Hold a 0.32 kg battery pack upright in a moving device, and let it be changed with simple tools. The pack is 70 x 39 and 58 high. It stands on a tray whose lips keep its foot from moving along the 39 side, but leave its head free. Around the pack's centre, M3 threads lie on a rectangle of 94 x 14, the 94 along the pack's length, reached through the tray, 1.5 mm below the pack's underside. Leads leave one short end near the top, 13.5 mm or more off the centre line. A 3 mm foam strip goes between pack and holder, pressed by about 1 mm. Knocks of 10 g give about 30 N in any direction. 300 a year, dry.

A strap over the pack resists lift, and its legs stop movement along the 70 side. The head could still rock across the 39 side, so two tabs, 30 wide and 14 deep, hang down before and behind it. Play is 0.8 on each side, which takes up the pack's wrapping.

A strap 26 wide would pass the leads by only 0.5 with the pack centred. The play of 0.8 could use that up, and the steel edge would then press on a live lead by 0.3 and could chafe it. So the strap is 24 wide, which leaves 1.5 with the pack centred and 0.7 with the play used up. Its inside stands 60 above the tray: 58 of pack and 2 for the foam, which is squeezed by 1. Two feet reach out to 53 from the centre, with 4 mm holes for the M3 screws to allow for bending scatter.

Thirty newtons ask little of steel, so 1.5 mm sheet serves and folds tightly. It is laser cut as one cross-shaped blank with six bends, feet and tabs first, then tumbled to spare the pack's skin and zinc plated.

The model, in FreeCAD:

```python
"""Battery clamp. A strap over the pack, with a tab before and behind it."""

import math

import FreeCAD as App
import Part
from FreeCAD import Vector

BATTERY = (70, 39, 58)
CLAMP_T, CLAMP_W, CLAMP_FOOT, CLAMP_BOLTS, FOAM_T, FOAM_SQUEEZE = 1.5, 24, 53, (94, 14), 3, 1  # the strap's width keeps its edge off the pack's leads


def corners(w, h, x=0, y=0):
    return [(x + i * w / 2, y + j * h / 2) for i in (-1, 1) for j in (-1, 1)]


def rounded_outline(points):
    """A face through points (x, y) or (x, y, corner radius)."""
    places = [Vector(p[0], p[1], 0) for p in points]
    bends = []
    for i, p in enumerate(points):
        corner = places[i]
        r = p[2] if len(p) > 2 else 0
        if not r:
            bends.append((corner, None, corner))
            continue
        u = (places[i - 1] - corner).normalize()
        v = (places[(i + 1) % len(places)] - corner).normalize()
        half = u.getAngle(v) / 2
        reach = r / math.tan(half)
        middle = corner + (u + v).normalize() * (r / math.sin(half) - r)
        bends.append((corner + u * reach, middle, corner + v * reach))

    edges = []
    for (start, middle, end), following in zip(bends, bends[1:] + bends[:1]):
        if middle is not None:
            edges.append(Part.Arc(start, middle, end).toShape())
        edges.append(Part.LineSegment(end, following[0]).toShape())
    return Part.Face(Part.Wire(edges))


def both_sides(points):
    """The right half of an outline, with its mirror image."""
    return points + [(-p[0], *p[1:]) for p in points[::-1]]


def holes(shape, points, d):
    """Holes right through the shape, along z."""
    return shape.cut([Part.makeCylinder(d / 2, 400, Vector(x, y, -200)) for x, y in points])


CLAMP_H, CLAMP_TAB, CLAMP_PLAY = BATTERY[2] + FOAM_T - FOAM_SQUEEZE, (30, 14), 0.8

t, w, d = CLAMP_T, BATTERY[0] / 2 + CLAMP_PLAY, BATTERY[1] / 2 + CLAMP_PLAY
strap = [(w, CLAMP_H, t), (w, 0, 2 * t), (CLAMP_FOOT, 0), (CLAMP_FOOT, t), (w + t, t, t), (w + t, CLAMP_H + t, 2 * t)]
tabs = [(d, CLAMP_H, t), (d, CLAMP_H - CLAMP_TAB[1]), (d + t, CLAMP_H - CLAMP_TAB[1]), (d + t, CLAMP_H + t, 2 * t)]

strap_face = rounded_outline(both_sides(strap))
strap_face.Placement = App.Placement(Vector(0, -CLAMP_W / 2, 0), App.Rotation(Vector(1, 0, 0), 90))  # x, y to x, z
tabs_face = rounded_outline(both_sides(tabs))
tabs_face.Placement = App.Placement(Vector(-CLAMP_TAB[0] / 2, 0, 0), App.Rotation(Vector(1, 1, 1), 120))  # x, y to y, z

clamp = strap_face.extrude(Vector(0, CLAMP_W, 0)).fuse(tabs_face.extrude(Vector(CLAMP_TAB[0], 0, 0))).removeSplitter()
clamp = holes(clamp, corners(*CLAMP_BOLTS), 4)

result = clamp
Part.show(result)
```
